A worm reducer bolts against a flat 5 mm fork plate and has to slide 15 mm along it to tension a chain. Its mounting face is 116 mm across, but a centring spigot, 80 mm in diameter, stands 3 mm proud of that face and would foul the plate. We need something between the two that gives the reducer a flat sliding face.

All sizes are from the output shaft's axis. The reducer has four M8 threads, 16 mm deep, on a 95 mm circle at 45° to its foot. The M8 × 25 bolts pass through slots in the plate, with a 1.6 mm washer under each head. The joint is clamped in use, and the chain pulls with up to 4.9 kN. Splashed soil and damp. Quantity: four per machine, 120 a year.

The simplest answer is a flat ring that swallows the spigot. At 6 mm thick it leaves 3 mm between the spigot's end and the fork plate. The M8 × 25 bolts still enter the reducer by 25 - 1.6 - 5 - 6 = 12.4 mm, about one and a half diameters.

The outside is 116 mm, the same as the reducer's face, so the clamping load is spread over all of it. The bore is 80.4 mm, which slips over the spigot and keeps the ring centred. Four 9 mm holes on the 95 mm circle leave only 2.8 mm of metal toward the bore. That is enough, because the ring is squeezed and not pulled.

It is laser-cut from S235, drilled and zinc plated. Plating is thin, so the ring adds no paint film of its own to the clamped joint.

The part in OpenSCAD (millimetres):

```openscad
// Reducer spacer. It takes up the reducer's spigot, so that a flat face slides on the fork plate.

$fn = 192;

CLEAR_8 = 9;
WORM_PCD = 95;
WORM_SPIGOT = 80;
WORM_SPACER_T = 6;

module circle_of(pcd, count = 4, start = 45) {
    for (k = [0 : count - 1])
        rotate(start + 360 * k / count)
            translate([pcd / 2, 0])
                children();
}

linear_extrude(height = WORM_SPACER_T)
    difference() {
        circle(r = 58);
        circle(r = WORM_SPIGOT / 2 + 0.2);
        circle_of(WORM_PCD)
            circle(d = CLEAR_8);
    }
```
